Between the pump housing and a removable nozzle we need a short socket. It stays in the housing; the nozzle must turn in it, keep its setting and pull out by hand.

Datum is the face of the housing's outlet ring, 22 mm across. The ABS housing has a bore there, 16.2 mm at the face and 16.0 mm at its end, 8.3 mm deep. A 13 mm waterway follows.

The nozzle enters from the front with a plug 15.75 mm thick and 11 mm long. A 13 × 1.5 mm O-ring sits in its groove of 13.7 mm root diameter, centred 2.5 mm from its inner end. The nozzle's bore begins at 11.9 mm.

The socket may stand out by up to 15 mm. Flow is 1,000 L/h or more. 100,000 a year.

The housing is ABS, so an ABS socket can be solvent-cemented into it. Its plug is 8 mm long and follows the bore's taper with 0.05 mm for cement. A shoulder of 19.5 mm stops it on the ring.

The nozzle's seat takes 11 of the 13 mm that stand out. On its groove the O-ring measures 13.7 + 2 × 1.5 = 16.7 mm. In a 16.0 mm bore that is 0.35 mm of squeeze a side, 23% of the cord, which seals and gives friction. The bore runs straight for the last 3 mm, where the ring works. The mouth opens at 20 degrees to 17.2 mm, wider than the ring, so the ring is not cut on entry.

Behind the seat the waterway narrows from 13 to 11.5 mm. That is a little less than the nozzle's bore, so no edge faces the stream. Both bores widen outward, and two mould pins meet at the seat's bottom.

The model, in FreeCAD:

```python
"""Outlet socket. x = 0 on the shoulder that meets the outlet ring; the plug behind it is cemented in."""

import math
import FreeCAD as App
import Part
from FreeCAD import Vector

DRAFT = 0.6
CEMENT_GAP = 0.05
HOSE_D = 16
WATERWAY_D = 13
THROAT_D = 11.5
LAND, ORING_LEAD = 3, 20  # the straight part of an O-ring's seat, and the angle of its mouth
SOCKET_D, SOCKET_L, SOCKET_IN = 19.5, 13, 8
NOZZLE_IN = 11


def rise(length, angle=DRAFT):
    return length * math.tan(math.radians(angle))


def turned(*points):
    """A round body: points are (x, radius) about the x axis."""
    outline = [Vector(x, 0, radius) for x, radius in points]
    profile = Part.Face(Part.makePolygon(outline + outline[:1]))
    return profile.revolve(Vector(0, 0, 0), Vector(1, 0, 0), 360)


def socket_bore():
    # The nozzle's seat, and the waterway
    r, seat = HOSE_D / 2, NOZZLE_IN - SOCKET_L
    return turned((-SOCKET_L, 0), (-SOCKET_L, r + 0.1 + rise(1.4, ORING_LEAD)), (1.4 - SOCKET_L, r + 0.1), (seat - LAND, r), (seat, r), (seat, THROAT_D / 2),
                  (SOCKET_IN - 1.5, THROAT_D / 2 + rise(SOCKET_IN - seat)), (SOCKET_IN, WATERWAY_D / 2), (SOCKET_IN, 0))


r, plug = SOCKET_D / 2, HOSE_D / 2 - CEMENT_GAP
socket = turned((-SOCKET_L, 0), (-SOCKET_L, r - 0.5), (0.5 - SOCKET_L, r), (-0.1, r), (0, plug + rise(SOCKET_IN)),
                (SOCKET_IN - 0.4, plug), (SOCKET_IN, plug - 0.3), (SOCKET_IN, 0))

result = socket.cut(socket_bore())
Part.show(result)
```
